An air cylinder swings a gripper's fork through a lever, and this piece joins its rod to that lever. The rod ends in a shoulder and 15.5 mm of M14 × 1.5. The lever's tongue is 14 mm thick with an eye of 11 mm radius, and turns on a 10 mm pin. Its edge on the cylinder's side stays 11 mm from its centreline for 32 mm from the pin, then widens. The lever stands between 47° and 82° from the rod. The joint is pulled with up to 1,500 N and pushed with 754, in dust. A deck lies 31 mm below the rod's axis. 200 are wanted each year.

The tight case is the 47° position, where the tongue's edge reaches 28.6 mm behind the pin while still inside the clevis. The slot is therefore 30 mm deep from the pin. Behind it come 16 mm of M14 × 1.5 thread, just enough for the rod to seat on its shoulder.

The body is 30 mm square, which stays 16 mm above the deck. A slot of 14.6 mm gives the tongue 0.3 mm on each side and leaves cheeks of 7.7 mm. Beside the pin hole they offer 2 × 7.7 × 20 = 308 mm², so 1,500 N is about 5 MPa.

I mill it from C45, with outline, slot and pin hole in one set-up so that the pin stands square to the slot. Zinc plating keeps rust off. The nose ends 13 mm past the pin, with its corners cut off.

The model, in build123d:

```python
"""Clevis."""

from build123d import *

LEAD_IN = 0.5
PIN_D = 10
CLEVIS, CLEVIS_NOSE, CLEVIS_BACK, CLEVIS_THROAT, CLEVIS_GAP, CLEVIS_CORNER = 30, 13, 46, 30, 14.6, 5
ROD_THREAD = (14, 1.5)
X = Vector(1, 0, 0)
Y = Vector(0, 1, 0)
UP = (Align.CENTER, Align.CENTER, Align.MIN)


def facing(points, way):
    """Places at these points whose z runs along way."""
    return [Plane(p, z_dir=way).location for p in points]


def stud(points, way, d, length, mode=Mode.ADD):
    with Locations(*facing(points, way)):
        Cylinder(d / 2, length, align=UP, mode=mode)


def bore(points, way, d, depth, lead_in=0):
    stud(points, way, d, depth, Mode.SUBTRACT)
    if lead_in:
        with Locations(*facing(points, way)):
            Cone(d / 2 + lead_in, d / 2, lead_in, align=UP, mode=Mode.SUBTRACT)


def clevis_outline():
    h, c = CLEVIS / 2, CLEVIS_CORNER
    with BuildSketch() as clevis:
        Polygon((CLEVIS_BACK, -h), (CLEVIS_BACK, h), (c - CLEVIS_NOSE, h), (-CLEVIS_NOSE, h - c), (-CLEVIS_NOSE, c - h), (c - CLEVIS_NOSE, -h), align=None)
    return clevis.sketch


with BuildPart() as clevis:
    extrude(Plane.XZ * clevis_outline(), CLEVIS / 2, both=True)
    with Locations((CLEVIS_THROAT, 0, 0)):
        Box(2 * CLEVIS, CLEVIS_GAP, CLEVIS, align=(Align.MAX, Align.CENTER, Align.CENTER), mode=Mode.SUBTRACT)
    bore([(0, CLEVIS / 2, 0)], -Y, PIN_D, CLEVIS, LEAD_IN)
    bore([(CLEVIS_BACK, 0, 0)], -X, ROD_THREAD[0], CLEVIS_BACK - CLEVIS_THROAT)

result = clevis.part
```
